Design the shaft that joins a dividing head's hand crank to its worm wheel. Forty crank turns make one turn of the work, and the work must not drive the crank.

Measure along the shaft from the wheel's axis, positive toward the crank:
- Wheel: bronze, 40 teeth, module 1.5, 20-degree flanks, tip radius 31.5 mm in its throat, centres 39 mm apart, right-hand.
- Bearing: a 14 mm iron bore from 24 to 72 mm, with a 2 mm bronze thrust ring at its inner end.
- Far end: a loose 12 mm ball against a flat plug at -32 mm.
- Crank arm: from 77 to 87 mm, with a 9 mm slot, clamped by a washer and M6 screw.

The shaft enters through a 32 mm bore whose axis lies 5 mm to one side. Thrust is 20 N m / 0.030 m = 670 N either way, and crank torque 2 N m. It runs in oil at hand speed. Yearly number: 1,500.

One start gives the forty turns. The centres leave an 18 mm pitch diameter, so the lead angle is atan(1.5 / 18) = 4.8 degrees, and friction holds the work.

Thread and thrust collar are 21 mm across; the offset bore passes 2 x (16 - 5) = 22 mm. The worm is 22 mm long, because the wheel crosses its pitch line over 19 mm. The 14 mm necks lie below the 14.25 mm root, so the thread can run out at both ends. Toward the crank the middle of the groove ends at 15 mm. There the 3.4 mm wide groove lies between 13.3 and 16.7 mm, clear of both the thread, which ends at 11 mm, and the collar's inner face, at 18 mm. A full last turn would run on to 16.8 mm, and its flank would nick the collar 0.6 mm deep.

The collar pushes on the bronze ring. At the far end a socket with a 140-degree cone centres the ball. 

Flats 8.9 mm apart drive the arm. The shaft stops 0.5 mm inside the arm's outer face, so the screw clamps the arm.

It is turned from 42CrMo4, chased, and nitrided to wear well against bronze. Nitriding distorts little, so only the journal is ground, to 13.985 mm.

CAD program (CadQuery, mm):

```python
"""Worm shaft."""

from math import pi, radians, sin, tan
import cadquery as cq

EASY = 0.1
CLOSE = 0.015  # play of a ground journal in a honed bore
EDGE = 0.5
COARSE = {3: 0.5, 4: 0.7, 5: 0.8, 6: 1, 8: 1.25, 10: 1.5}  # ISO metric pitches
MODULE = 1.5
WORM_PITCH_D = 18
PRESSURE = radians(20)
LEAD = pi * MODULE
WORM_D = WORM_PITCH_D + 2 * MODULE
SHAFT_D, FLATS = 14, 9
WORM_L = 22
WORM_END = -28
WORM_COLLAR = (18, 22)
GROOVE_END = 15  # where the groove's middle stops, clear of thread and collar
BALL_D, BALL_X, BALL_CUP_D, BALL_CUP_L, BALL_CONE = 12, -26, 16, 8, 140
BALL_POINT = (BALL_D + EASY) / 2 / tan(radians(BALL_CONE / 2))
BALL_FLOOR = BALL_X + BALL_D / 2 / sin(radians(BALL_CONE / 2)) - BALL_POINT
CRANK_ANGLE = 117
WORM_PHASE = LEAD * (CRANK_ANGLE + 90) / 360  # where the worm's groove lies in line with its flats
ARM_X = 77
ARM_T = 10
ARM_FACE = ARM_X + ARM_T
STUD_TAP = 10


def rounds(start, *steps):
    """Cylinders along z, end to end; each step is (diameter, where it ends)."""
    body = cq.Workplane("XY")
    for d, end in steps:
        body = body.union(cq.Workplane("XY", origin=(0, 0, start)).circle(d / 2).extrude(end - start))
        start = end
    return body


def tapped(d, depth):
    """A blind thread down from z = 0; its core hole goes two pitches further."""
    pitch = COARSE[d]
    return rounds(1, (d, -depth), (d - pitch, -depth - 2 * pitch))


def rack_gap(module):
    """Corners (height over the pitch line, place along it) of the gap between two straight teeth."""
    corners = [(h * module, module * (pi / 4 + h * tan(PRESSURE))) for h in (-1.25, 1.2)]
    return [(h, -w) for h, w in corners] + corners[::-1]


def worm_blank():
    end = ARM_FACE - EDGE
    blank = rounds(WORM_END, (BALL_CUP_D, WORM_END + BALL_CUP_L), (SHAFT_D, -WORM_L / 2), (WORM_D, WORM_L / 2),
                   (SHAFT_D, WORM_COLLAR[0]), (WORM_D, WORM_COLLAR[1]), (SHAFT_D - CLOSE, end))
    return blank.faces("<Z or >Z").edges().chamfer(EDGE)


# The flanks are chased and nitrided, and not ground
worm = worm_blank()
for k in range(-4, 3):
    start = WORM_PHASE + k * LEAD
    turn = (
        cq.Workplane("XZ")
        .polyline([(WORM_PITCH_D / 2 + h, w) for h, w in rack_gap(MODULE)])
        .close()
        .sweep(cq.Wire.makeHelix(LEAD, min(LEAD, GROOVE_END - start), WORM_PITCH_D / 2), isFrenet=True)
    )
    worm = worm.cut(turn.translate((0, 0, start)))

flats = (
    cq.Workplane("XY", origin=(0, 0, ARM_X))
    .rarray(1, FLATS - EASY + SHAFT_D, 1, 2)
    .rect(SHAFT_D, SHAFT_D)
    .extrude(ARM_T)
)
ball_seat = (
    cq.Workplane("XZ")
    .polyline([
        (0, WORM_END),
        ((BALL_D + EASY) / 2, WORM_END),
        ((BALL_D + EASY) / 2, BALL_FLOOR),
        (0, BALL_FLOOR + BALL_POINT),
    ])
    .close()
    .revolve(360, (0, 0, 0), (0, 1, 0))
)
worm = (
    worm.cut(flats)
    .cut(tapped(6, STUD_TAP).translate((0, 0, ARM_FACE - EDGE)))
    .cut(ball_seat)
)

result = worm
```
